Two of these close the visible skin round a mobile robot's base. Take the base's centre, at the underside of its lower plate, as datum. Inside are two plates of 436 x 516 mm with 73 mm corners, the upper one ending at 124 mm, where a deck of 440 x 520 mm with 75 mm corners lies on top. Posts have flat faces 258.5 mm to front and rear, at 132 mm to each side, with M4 threads 10 and 113 mm up. More posts have faces 218.5 mm to each side, at 150 mm to front and rear, with threads 10 mm up.

A 192 x 96 mm sign sits in the middle of the front, centred 60 mm up and flush with the skin. Hands reach switches through the same place at the rear. The skin must come off with the deck in place. Yearly need: 40.

The skin has to come off sideways under a fixed deck, so I part it at the middle of front and rear, with a 2.5 mm seam. Each half is then a U, and one piece serves both sides when turned by 180°.

It is 304 sheet, 1.5 mm thick, which brings the inside face exactly on to the posts. The blank is 124 mm high and about 891 mm long. It is laser-cut, and both corners are rolled to 75 mm outside radius.

The window is 193 x 97 mm over both halves, 0.5 mm clear round the sign. It leaves strips of 11.5 mm below and 15.5 mm above. Six M4 screws hold a half: four on its front and rear arms and two low on the side. Four M3 screws hold the tips of its strips, through 3.4 mm holes 10 mm from the middle, 7 and 113 mm up. Rims, seams and windows are broken by 0.3 mm, since hands pass there.

Without the M3 screws, the strips are too weak for a place where hands reach in. Each is then a tongue 95 mm long, loose at the seam, and the lower one has a section modulus of 11.5 x 1.5² / 6 = 4.3 mm³. At a yield of 205 MPa, an outward pull of 205 x 4.3 / 95 = 9 N on its tip bends it for good. With its tip screwed down, it spans 86.5 mm from the screw to the window's side. Even if it only rested on both ends, it would take 4 x 205 x 4.3 / 86.5 = 41 N halfway along. A harder pull there can still bend it.

The posts are too far out to take these screws, so I ask the designer of the two plates for four aluminium bars behind the seams, with M3 threads to match the holes. They are 30 mm long and 12 mm deep, with their faces in line with the posts'. The bars are 8 mm high on the lower plate and 11 mm high under the upper one, which leaves 1 mm to the sign. Two M3 screws through the plate hold each bar, 4 mm to each side of the middle, and those in the upper plate are countersunk, since the deck lies on them. Until the bars are fitted, the tips stay loose.

The part in build123d (millimetres):

```python
"""Band half. Both halves are alike: the front window holds the sign, the rear one the switch panel."""

import math
from build123d import *

CLEAR = {3: 3.4, 4: 4.5, 5: 5.5, 6: 6.6}  # ISO 273 medium
BAND_W, BAND_L, BAND_R, BAND_T, BAND_SEAM = 440, 520, 75, 1.5, 2.5
BAND_Z = 160
DECK_Z = 284
MID_T = 3
TOP_T = 4
MID_Z, TOP_Z = BAND_Z + MID_T, DECK_Z - TOP_T
POST_X = 132
POST_Y = 150
POST_END = 7
BAND_SCREW_Z = (MID_Z + POST_END, TOP_Z - POST_END)
SIGN_W = 192
SIGN_H = 96
SIGN_Z = 220
SIGN_GAP = 0.5
WINDOW_HOLE_X, WINDOW_HOLE_Z = 10, 53  # M3 screws hold the tips of the strips over and under the window to bars behind the seams
DOWN = (Align.CENTER, Align.CENTER, Align.MAX)


def polar(r, angle):
    return r * math.cos(math.radians(angle)), r * math.sin(math.radians(angle))


def facing(point, way, across=None):
    """The place at a point whose z points along way."""
    return Plane(origin=point, x_dir=across, z_dir=way).location


def drill(places, d, depth):
    with Locations(*places):
        Cylinder(d / 2, depth, align=DOWN, mode=Mode.SUBTRACT)


def bent_section(plane, start, heading, thickness, moves):
    """The section of a bent strip along its middle line. A move is a length, or (inner radius, degrees to the left)."""
    with BuildSketch(plane) as sketch:
        with BuildLine():
            ends = []
            for side in (thickness / 2, -thickness / 2):
                at, angle = Vector(*start) + Vector(*polar(side, heading + 90)), heading
                ends.append(at)
                for move in moves:
                    if isinstance(move, tuple):
                        radius = move[0] + thickness / 2 - side * math.copysign(1, move[1])
                        at, angle = JernArc(at, polar(1, angle), radius, move[1]) @ 1, angle + move[1]
                    else:
                        at = PolarLine(at, move, angle) @ 1
                ends.append(at)
            Line(ends[0], ends[2])
            Line(ends[1], ends[3])
        make_face()
    return sketch.sketch


BAND_END, BAND_SIDE = BAND_W / 2 - BAND_R - BAND_SEAM / 2, BAND_L - 2 * BAND_R
BAND_MOVES = [BAND_END, (BAND_R - BAND_T, 90), BAND_SIDE, (BAND_R - BAND_T, 90), BAND_END]
WINDOW_HOLES_Z = (SIGN_Z - WINDOW_HOLE_Z, SIGN_Z + WINDOW_HOLE_Z)

with BuildPart() as band:
    extrude(bent_section(Plane.XY, (BAND_SEAM / 2, (BAND_T - BAND_L) / 2), 0, BAND_T, BAND_MOVES), DECK_Z - BAND_Z, dir=(0, 0, 1))
    with Locations((0, 0, SIGN_Z - BAND_Z)):
        Box(SIGN_W + 2 * SIGN_GAP, BAND_L, SIGN_H + 2 * SIGN_GAP, mode=Mode.SUBTRACT)
    drill([facing((POST_X, s * BAND_L / 2, z - BAND_Z), (0, s, 0)) for s in (-1, 1) for z in BAND_SCREW_Z], CLEAR[4], BAND_T)
    drill([facing((BAND_W / 2, y, BAND_SCREW_Z[0] - BAND_Z), (1, 0, 0)) for y in (-POST_Y, POST_Y)], CLEAR[4], BAND_T)
    drill([facing((WINDOW_HOLE_X, s * BAND_L / 2, z - BAND_Z), (0, s, 0)) for s in (-1, 1) for z in WINDOW_HOLES_Z], CLEAR[3], BAND_T)

result = band.part
```
